The dust bin of a robot vacuum cleaner slides out rearward for emptying and also houses the fan. It must hold half a litre, up to 0.3 kg, and survive careless handling; 20,000 a year. From the floor under the machine's middle, y forward, its bay is 233 wide, but 229.8 between kerbs below z 17.5, begins at y −42 and reaches from z 12.5 to 67.3, inside a body radius of 162.5. Air enters from the front through a mouth 104 wide, z 21 to 34, whose soft seal needs a flat face at y −54.5; the frame round it is 129 wide and ends at z 40.5. The fan, 58 across, stands at (0, −113.5) from z 16 to 50, with two ears at (±23, −136), z 21, and blows out to the rear. A hinged top, its roof at z 60.5, brings a rim to z 54 round the dust, faced with 2.5 mm of foam, and its filter well hangs to z 45 between x ±66, y −79 and −47. A spring latch 34 wide sits in the rear wall, moving 3 mm, and contacts lie on the right at y −92, above z 53. A cover over the fan, which carries the top's hinge, is screwed down at (±24.5, −150), z 60.5. Two catches at x ±77 hold the top to the bin's front at z 41 and reach to y −39.6, where there is room for them.

Polycarbonate suits a part that will be knocked against dustbins, and moulding gives its many walls in one piece. The outside is 230 wide at the top and 228.9 at the foot, which passes between the kerbs, with 2.2 mm walls, and chamfers of 2.5 mm lead it into the bay. At the front foot the chamfer alone would leave only 1.3 mm to a sharp corner inside, too little for an edge that will be knocked. A chamfer of 1.5 mm fills that corner, which brings it to 2.4 mm.

An inner wall, up to z 51.2, separates the dust from the fan's bay and exhaust duct. About 0.59 litres remain for dust. A ridge 0.8 mm wide on top of the walls bites into the foam, so light catches can close it. The front is set back to y −54.5 round the mouth, to clear the frame and give its seal a face.

The fan's two screws are at the rear, so a low rib under its motor props the front. Air leaves through 31 slots on each side, laid like bricks: 62 × 2.2 × 12.8 mm on average = 17 cm², against 13.5 cm² at the mouth. One slide forms the grilles and another the mouth. The slots end at a radius of 159 from the machine's middle, just inside the outer wall. Ended on a flat, those farthest from the middle would run on across the duct and cut up to 1.2 mm into its inner wall, leaving about 1 mm, and the slide would have to pass through the core. The latch slides in a guide inside the rear wall, over a socket for its spring.

CAD program (CadQuery, mm):

```python
"""Bin."""

import math
import cadquery as cq

DRAFT = 0.6  # degrees
PLATE = 3
BOSS = 6
SMALL_BOSS = 4.4
PC_PILOT, SMALL_PC_PILOT = 2.6, 1.9  # for 2.9 and 2.2 screws in polycarbonate
SIDES = (1, -1)  # right, left
TOP = 76
TRAY = 12.5
RIM = 22
MOUTH_X = 52
MOUTH_Z = (21, 34)
BIN_X, BIN_FRONT, BIN_R, BIN_TOP, BIN_SHELF, BIN_WALL = 115, -42.5, 162.2, 67, 60.5, 2.2
GRILLE_Z, GRILLE_ROWS, GRILLE_PITCH, GRILLE_SLOT = 30, 7, 5, 2.2
GRILLE_MID, GRILLE_STEP, GRILLE_WEB = 29, 6, 0.8  # degrees from the rear
GRILLE_END = 159  # radius at which the slots end, just inside the outer wall
LATCH_W, LATCH_Z, LATCH_BACK, LATCH_FACE, LATCH_TRAVEL = 34, 38, -146, -158.3, 3
BIN_SEAMS = [(17.9, RIM, LATCH_Z - LATCH_TRAVEL - 1), (21.3, RIM, BIN_TOP), (38.5, RIM - 3, BIN_TOP), (78.6, RIM - 3, RIM), (110, RIM - 3, RIM)]  # x, from, to
LATCH_SPRING = (0, -152.3)
LATCH_SPRING_D = 5.5
FAN, FAN_D, FAN_Z, FAN_SCREWS, FAN_SEAT = (0, -113.5), 58, (16, 50), [(s * 23, -136) for s in SIDES], 21
FAN_REST_Y, FAN_REST_L, FAN_REST_W = FAN[1] + 15, 14, 1.4  # a rib under the motor, across from the screws, props the fan's front
DUCT_R = 152
DUCT_END = -106
NICHE_X, NICHE_Y, NICHE_TOP, LEAD_IN = 65.5, -54.5, 41.5, 2.5  # room for the mouth's frame and seal, and the chamfers that lead the bin into its bay
FOOT_FILL = 1.5  # chamfer in the corner inside the front foot, behind its lead-in
BIN_RIM = 51.2
RIDGE_TOP = 52.3
RIDGE_W = 0.8
LOOP_X = 77
LOOP_Y = (-42.4, -40.9)
LUG_Z = 41
FAN_COVER_SCREWS = [(s * 24.5, -150) for s in SIDES]
CONTACT_Y = -92
CONTACT_Z = 53


def polar(r, angle, centre=(0, 0)):
    return centre[0] + r * math.cos(math.radians(angle)), centre[1] + r * math.sin(math.radians(angle))


def heading(a, b):
    return math.degrees(math.atan2(b[1] - a[1], b[0] - a[0]))


def lean(height):
    """How far a drafted face leans over that height."""
    return height * math.tan(math.radians(DRAFT))


BIN_FLOOR = TRAY + BIN_WALL
FAR = 200  # beyond the body


def rect(x0, x1, y0, y1, r=0):
    """A rectangular outline, as a function of its growth."""

    def outline(grow):
        sketch = cq.Sketch().push([((x0 + x1) / 2, (y0 + y1) / 2)]).rect(abs(x1 - x0) + 2 * grow, abs(y1 - y0) + 2 * grow).reset()
        return sketch.vertices().fillet(r + grow).reset() if r else sketch

    return outline


def belted(circles, grow=0):
    """The outline of a belt round circles (x, y, r), listed anticlockwise."""
    ring = [(x, y, r + grow) for x, y, r in circles]
    pairs = list(zip(ring, ring[1:] + ring[:1]))
    ways = [heading(a, b) - math.degrees(math.acos((a[2] - b[2]) / math.dist(a[:2], b[:2]))) for a, b in pairs]
    sketch = cq.Sketch()
    for (a, b), way, onward in zip(pairs, ways, ways[1:] + ways[:1]):
        sketch = sketch.segment(polar(a[2], way, a), polar(b[2], way, b))
        sketch = sketch.arc(polar(b[2], way, b), polar(b[2], way + (onward - way) % 360 / 2, b), polar(b[2], onward, b))
    return sketch.assemble().reset()


def prism(outline, start, end, slope=-1):
    """The outline (a function of its growth) drawn from start to end, its sides leaning in (-1) or out (1) by the draft, or upright (0)."""
    tip = outline(slope * lean(abs(end - start))).moved(cq.Location((0, 0, end - start)))
    return cq.Workplane(origin=(0, 0, start)).placeSketch(outline(0), tip).loft(ruled=True)


def cone(d, point, start, end, slope=-1):
    """A drafted disc."""
    return (
        cq.Workplane(origin=(*point, start))
        .circle(d / 2)
        .workplane(offset=end - start)
        .circle(d / 2 + slope * lean(abs(end - start)))
        .loft(ruled=True)
    )


def bar(points, start, end):
    """The section (y, z) drawn along x."""
    return cq.Workplane("YZ", origin=(start, 0, 0)).polyline(points).close().extrude(end - start)


def turned(profile, first=0, last=360):
    """The profile (r, z) revolved about an upright axis."""
    ring = cq.Workplane("XZ").polyline(profile).close().revolve(last - first, (0, 0, 0), (0, 1, 0))
    return ring.rotate((0, 0, 0), (0, 0, 1), first)


def bin_outline(inset=0):
    return (
        cq.Sketch()
        .push([(0, (BIN_FRONT - inset - FAR) / 2)])
        .rect(2 * (BIN_X - inset), FAR + BIN_FRONT - inset)
        .reset()
        .circle(BIN_R - inset, mode="i")
        .reset()
        .vertices()
        .fillet(max(4 - inset, 1))
        .reset()
    )


def bin_r(z):
    return BIN_R - lean(BIN_TOP - z)


def bin_chamfer(inset):
    return turned([(0, TRAY + inset), (BIN_R - 6 - inset / 2, TRAY + inset), (BIN_R + 2 - inset / 2, TRAY + 7 + inset), (BIN_R + 2, TOP), (0, TOP)])


def clean_side(start, end, grow=0, slope=-1):
    """The fan's bay, the duct along the grilles and the corner with the contacts."""
    circles = [(*FAN, FAN_D / 2 + 1.3), (-33, -149, 8), (33, -149, 8)]
    bay = prism(lambda g: belted(circles, grow + g), start, end, slope)
    duct = prism(rect(-FAR, FAR, -FAR, DUCT_END + grow), start, end, slope).cut(cone(2 * (DUCT_R - grow), (0, 0), start, end, -slope))
    corner = prism(rect(102 - grow, FAR, -FAR, CONTACT_Y + 9 + grow), start, end, slope)
    return bay.union(duct).union(corner)


def dust_room(grow=0):
    """The dust room at the height of its sealing ridge, out to the middle of the ridge."""
    room = prism(lambda g: bin_outline(1.25 - grow - g), BIN_RIM, RIDGE_TOP, 0)
    return room.cut(clean_side(BIN_RIM, RIDGE_TOP, 1.4 - grow, 0))


def grille_slots():
    slots = cq.Workplane("XZ", origin=(0, -100, 0))
    for row in range(GRILLE_ROWS):
        z, count = GRILLE_Z + row * GRILLE_PITCH, 5 if row % 2 else 4
        for k in range(count):
            mid = GRILLE_MID + (k - (count - 1) / 2) * GRILLE_STEP
            a, b = (BIN_R * math.sin(math.radians(mid + s * (GRILLE_STEP - GRILLE_WEB) / 2)) for s in SIDES)
            slots = slots.pushPoints([(s * (a + b) / 2, z) for s in SIDES]).rect(abs(a - b), GRILLE_SLOT)
    return slots.extrude(FAR - 100).cut(cq.Workplane().circle(GRILLE_END).extrude(TOP))


def bin_inlet():
    return (
        cq.Workplane("XZ", origin=(0, NICHE_Y - 4, sum(MOUTH_Z) / 2))
        .rect(2 * MOUTH_X, MOUTH_Z[1] - MOUTH_Z[0])
        .extrude(-FAR)
        .edges("|Y")
        .fillet(3)
    )


half, foot = LATCH_W / 2, BIN_FRONT - lean(BIN_TOP - TRAY)
bin_ = prism(lambda g: bin_outline(-g), BIN_TOP, TRAY).intersect(bin_chamfer(0))
hollow = prism(lambda g: bin_outline(BIN_WALL - g), BIN_TOP, BIN_FLOOR).intersect(bin_chamfer(BIN_WALL))
wall = clean_side(BIN_FLOOR, BIN_RIM, 2.8).cut(clean_side(BIN_FLOOR, BIN_RIM, 0, 1))
guide = prism(rect(-half - 5.2, half + 5.2, -FAR, LATCH_BACK + 2.3, 2), BIN_FLOOR, BIN_SHELF).cut(
    prism(rect(-half - 2.8, half + 2.8, -FAR, LATCH_BACK), BIN_FLOOR, BIN_SHELF, 1)
)
hump = prism(rect(-NICHE_X - BIN_WALL, NICHE_X + BIN_WALL, NICHE_Y - BIN_WALL, 0, 1 + BIN_WALL), TRAY, NICHE_TOP + BIN_WALL)
inside = foot - BIN_WALL
toe = bar([(inside - FOOT_FILL - 1, BIN_FLOOR - 1), (inside + 1, BIN_FLOOR - 1), (inside + 1, BIN_FLOOR + FOOT_FILL + 1)], -FAR, FAR)
bin_ = bin_.cut(hollow.cut(toe).cut(wall).cut(guide).cut(hump))
bin_ = bin_.cut(prism(rect(-NICHE_X, NICHE_X, NICHE_Y, 0, 1), TRAY, NICHE_TOP))

# the dust room's walls end at the ridge; the rear wall and the foot have lead-ins
for s, end in ((1, CONTACT_Y + 9), (-1, DUCT_END)):
    bin_ = bin_.cut(bar([(end + 0.2, BIN_RIM), (0, BIN_RIM), (0, BIN_TOP), (end - LEAD_IN, BIN_TOP), (end, BIN_TOP - LEAD_IN)], 0, s * FAR))
bin_ = bin_.union(dust_room(RIDGE_W / 2).cut(dust_room(-RIDGE_W / 2)))
bin_ = bin_.cut(bar([(foot - LEAD_IN, TRAY), (foot + 1, TRAY), (foot + 1, TRAY + LEAD_IN + 1)], -FAR, FAR))

for s in SIDES:  # lugs for the top's catches
    lug = [(BIN_FRONT - 1, LUG_Z), (LOOP_Y[0] + 1, LUG_Z), (LOOP_Y[0] + 1, LUG_Z + 1), (BIN_FRONT - 1, LUG_Z + 6)]
    bin_ = bin_.union(bar(lug, s * (LOOP_X - 2.3), s * (LOOP_X + 2.3)))

# screw posts, cored from below
for x, y in FAN_COVER_SCREWS:
    bin_ = (
        bin_.union(prism(rect(math.copysign(half + 3.5, x), x, y - 3.4, y + 3.4), BIN_FLOOR, BIN_SHELF))
        .union(cone(BOSS + 2 * lean(BIN_SHELF - BIN_FLOOR), (x, y), BIN_FLOOR, BIN_SHELF))
        .cut(cone(3.4, (x, y), BIN_FLOOR - PLATE, BIN_SHELF - 9))
        .cut(cone(PC_PILOT, (x, y), BIN_SHELF, BIN_SHELF - 9))
    )

for point in FAN_SCREWS:
    bin_ = bin_.union(cone(SMALL_BOSS, point, BIN_FLOOR, FAN_SEAT))
bin_ = bin_.cut(cq.Workplane(origin=(0, 0, BIN_FLOOR)).pushPoints(FAN_SCREWS).circle(SMALL_PC_PILOT / 2).extrude(FAN_SEAT - BIN_FLOOR))

fan_rest = [(s * FAN_REST_L / 2, FAN_REST_Y, FAN_REST_W / 2) for s in (-1, 1)]
bin_ = bin_.union(prism(lambda g: belted(fan_rest, g), BIN_FLOOR, FAN_Z[0]))
bin_ = bin_.union(
    cone(LATCH_SPRING_D + 3.8, LATCH_SPRING, BIN_FLOOR, LATCH_Z - LATCH_TRAVEL).cut(
        cone(LATCH_SPRING_D + 0.5, LATCH_SPRING, BIN_FLOOR, LATCH_Z - LATCH_TRAVEL, 1)
    )
)
bin_ = bin_.cut(prism(rect(-half - 0.5, half + 0.5, -FAR, LATCH_FACE + 1), BIN_TOP, LATCH_Z - LATCH_TRAVEL))
bin_ = bin_.cut(prism(rect(BIN_X - 4, FAR, CONTACT_Y - 5.3, CONTACT_Y + 5.3), BIN_TOP, CONTACT_Z))

# grilles, seams and inlet
skin = turned([(bin_r(RIM - 3) - 0.3, RIM - 3), (FAR, RIM - 3), (FAR, BIN_TOP), (BIN_R - 0.3, BIN_TOP)], first=226, last=314)
seams = cq.Workplane("XZ", origin=(0, -100, RIM)).rect(2 * BIN_X, 0.8).extrude(FAR - 100)
for x, low, high in BIN_SEAMS:
    seams = seams.union(
        cq.Workplane("XZ", origin=(0, -100, (low + high) / 2))
        .pushPoints([(s * x, 0) for s in SIDES])
        .rect(0.8, high - low)
        .extrude(FAR - 100)
    )
bin_ = bin_.cut(skin.intersect(seams)).cut(bin_inlet()).cut(grille_slots())

result = bin_
```
